Each shoulder drive of a robot needs a piece that carries a servo motor on its reducer and closes the reducer's grease room. From the reducer's outer face as datum, the reducer offers a 284 mm spigot 12 mm high, which is a ring 240 mm inside where the carrier turns with its screw heads 9 mm out, and sixteen holes for M12 on 308 mm, whose screws pass through this part and the reducer's flange into the robot's frame and together hold 9.3 kN m at peak; the motor's face stands 38 mm out, 220 mm square, with a 200 mm spigot 4 mm high and four M12 on 235 mm. A lip seal 60 x 80 x 8 runs on the input gear's hub 20 to 28 mm out, grease must be changed with the motor in place, the recess around is 348 mm across, and 1,200 pieces are wanted a year.

This is a thick disc with a register on each side, and it works mostly in compression under the sixteen screws. Grey iron suits that, and at 1,200 a year a sand casting with one core saves cutting out the middle.

The rim is 336 mm across. The screw heads sink 13 mm into it, which leaves 25 mm of iron under each. A 14 mm deep hollow faces the reducer, clears the turning screw heads by 5 mm and gives the grease room. Over it, the motor's screws find 24 mm of thread, twice their diameter. Their holes run through into the grease room, so these four screws go in with thread lock, which seals them.

The motor's 200 mm register and the 80 mm seal seat are bored from the same side, so the seal runs true to the motor's shaft. The seat ends on a shoulder at 20 mm. Two M10x1 grease ports lie 126 mm from the axis, 16 mm outside the motor's flats, so they stay in reach.

The model, in CadQuery:

```python
"""Motor adapter."""

import cadquery as cq

STOCK = 3  # on the machined faces of castings
MOTOR_SPIGOT_D = 200
MOTOR_PCD = 235
ADAPTER_X = 200
MOTOR_X = 238
SHOULDER_SPIGOT_D = 284
SHOULDER_CASE_PCD = 308
ADAPTER_D = 336
SEAL_D = 80

ADAPTER_T = MOTOR_X - ADAPTER_X

r = ADAPTER_D / 2
face_r = r + 8
reducer_r = SHOULDER_SPIGOT_D / 2
motor_r = MOTOR_SPIGOT_D / 2
seal_r = SEAL_D / 2

# casting
adapter = (
    cq.Workplane("XZ")
    .polyline([
        (33, 14), (138, 14), (139, -STOCK), (r, -STOCK),
        (r - 1.5, ADAPTER_T + STOCK), (97, ADAPTER_T + STOCK),
        (96, ADAPTER_T - STOCK), (34, ADAPTER_T - STOCK),
    ])
    .close()
    .revolve(360, (0, 0), (0, 1))
    .edges("%CIRCLE")
    .filter(lambda e: abs(e.radius() - 138) < 0.01)
    .fillet(3)
)

# reducer face and pilot
reducer_side = (
    cq.Workplane("XZ")
    .polyline([
        (0, -STOCK - 1), (face_r, -STOCK - 1), (face_r, 0),
        (reducer_r + 1, 0), (reducer_r, 1), (reducer_r, 13), (0, 13),
    ])
    .close()
    .revolve(360, (0, 0), (0, 1))
)

# motor face, motor pilot and seal seat
seat_z = ADAPTER_T - 6
motor_side = (
    cq.Workplane("XZ")
    .polyline([
        (0, ADAPTER_T + STOCK + 1), (face_r, ADAPTER_T + STOCK + 1), (face_r, ADAPTER_T),
        (motor_r + 0.5, ADAPTER_T), (motor_r, ADAPTER_T - 0.5), (motor_r, seat_z),
        (seal_r + 0.5, seat_z), (seal_r, seat_z - 0.5), (seal_r, seat_z - 12), (0, seat_z - 12),
    ])
    .close()
    .revolve(360, (0, 0), (0, 1))
)

result = (
    adapter.cut(reducer_side)
    .cut(motor_side)
    .copyWorkplane(cq.Workplane("XY", origin=(0, 0, ADAPTER_T)))
    # case screws
    .polarArray(SHOULDER_CASE_PCD / 2, 360 / 32, 360, 16)
    .cboreHole(13.5, 20, 13)
    # motor screws
    .polarArray(MOTOR_PCD / 2, 45, 360, 4)
    .hole(12)
    # grease ports
    .pushPoints([(-126, 0), (126, 0)])
    .hole(10)
)
```
